This bracket holds a small infrared sensor that warns a delivery robot of stairs. Take the sensor's lens as datum, x forward and z up.

The lens must look forward and 30° down. From 246 mm above the floor it then sees the floor 426 mm ahead. The sensor weighs 3 g and looks out through whatever it is fixed to. Its beam is 4° wide and its lens opening 6 mm. It has two ears with 3.4 mm holes at y ±11, and its body stands behind the lens.

Above is a flat steel deck, underside at z 37, with M3 threads at x 19, y ±10, reached from below. A moulded cover lies underneath, so nothing may hang lower than z −11.

The place is dry and indoors, with vibration from the wheels. The angle matters most. We need 4,000 a year.

A 3 g sensor needs no strength, only an angle that stays put. Galvanised sheet 2 mm thick, laser cut and bent twice, gives that without a tool of its own.

The sheet starts as a face square to the beam, bends 30° to the vertical, rises to the deck and turns forward into a foot. One degree of error in the tilt moves the spot on the floor by about 17 mm in 426, which is acceptable. Both bends lie between the deck and the face, though, and one degree in each can add up to about 35 mm. So the drawing must hold the face at 60° to the foot within 1°, measured across both bends.

The sensor sits behind the face and looks through an 8 mm hole, so the sheet also shields its front. Clinch nuts for M3 at y ±11 let the screws go in from behind, with no loose nut to hold.

The foot's 3.4 mm holes lie clear of the upright web, so a driver reaches them from below. The face ends 8 mm below the lens along its slope, which keeps the lower edge about 3 mm above the limit. The width of 36 mm takes both pairs of screws.

The part in build123d (millimetres):

```python
"""Cliff bracket. Hangs a front cliff sensor under the deck, tilted down; about the sensor's lens."""

from build123d import *

SILL_Z = 283
SHEET_T = 2
CLIFF_PITCH = 22
CLIFF_HOLE = 8
DROP_AT = (180, 95, 246)
DROP_TILT = 30
DROP_W, DROP_SEAT, DROP_FOOT, DROP_SCREW_X, DROP_PITCH = 36, (-8, 13), 28, 19, 20  # width, the face's two ends along its slope, the foot's end, and its screws' x and pitch
CLEAR = {3: 3.4, 4: 4.5, 5: 5.5, 6: 6.6}  # ISO 273, medium
CLINCH = {3: (4.2, 6.3, 1.5), 4: (5.4, 7.9, 2), 5: (6.4, 8.7, 2)}  # a clinch nut's hole, and its body's diameter and height
SIDES = (1, -1)
DROP_BEAM, DROP_UP = (Vector(1, 0, 0).rotate(Axis.Y, turn) for turn in (DROP_TILT, DROP_TILT - 90))


def bore(point, way, d, length):
    return Part([Solid.make_cylinder(d / 2, length, Plane(origin=point, z_dir=way))])


def folded(points, t, r=None):
    """The section of a sheet t thick whose middle follows the points, bent at an inside radius r."""
    r, points = r or t, [Vector(*p) for p in points]
    ways = [(b - a).normalized() for a, b in zip(points, points[1:])]
    lefts = [Vector(-w.Y, w.X) for w in ways]
    mitres = [lefts[0], *[(a + b) / (1 + a.dot(b)) for a, b in zip(lefts, lefts[1:])], lefts[-1]]
    faces = {s: [p + m * (s * t / 2) for p, m in zip(points, mitres)] for s in SIDES}
    with BuildSketch() as section:
        with BuildLine():
            Polyline(*faces[1], *faces[-1][::-1], close=True)
        make_face()
        for k in range(1, len(points) - 1):
            for s in SIDES:
                inside = s * ways[k - 1].cross(ways[k]).Z > 0
                fillet(section.vertices().sort_by_distance(faces[s][k])[0], r if inside else r + t)
    return section.sketch


def pierce(points, d, plane=Plane.XY, depth=40):
    """Round holes square to the plane, reaching depth to each side of it."""
    return [bore(plane.from_local_coords((u, v, -depth)), plane.z_dir, d, 2 * depth) for u, v in points]


DROP_FACE = Plane(origin=(0, 0, 0), x_dir=DROP_UP, z_dir=-DROP_BEAM)

t, top = SHEET_T, SILL_Z - DROP_AT[2]
toe, knee = (DROP_BEAM * (t / 2) + DROP_UP * along for along in DROP_SEAT)
with BuildPart() as bracket:
    extrude(Plane.XZ * folded([(toe.X, toe.Z), (knee.X, knee.Z), (knee.X, top - t / 2), (DROP_FOOT, top - t / 2)], t), amount=DROP_W / 2, both=True)
    add([*pierce([(0, 0)], CLIFF_HOLE, DROP_FACE, 3), *pierce([(0, s * CLIFF_PITCH / 2) for s in SIDES], CLINCH[3][0], DROP_FACE, 3)], mode=Mode.SUBTRACT)
    add(pierce([(DROP_SCREW_X, s * DROP_PITCH / 2) for s in SIDES], CLEAR[3], Plane.XY.offset(top), 3), mode=Mode.SUBTRACT)

result = bracket.part
```
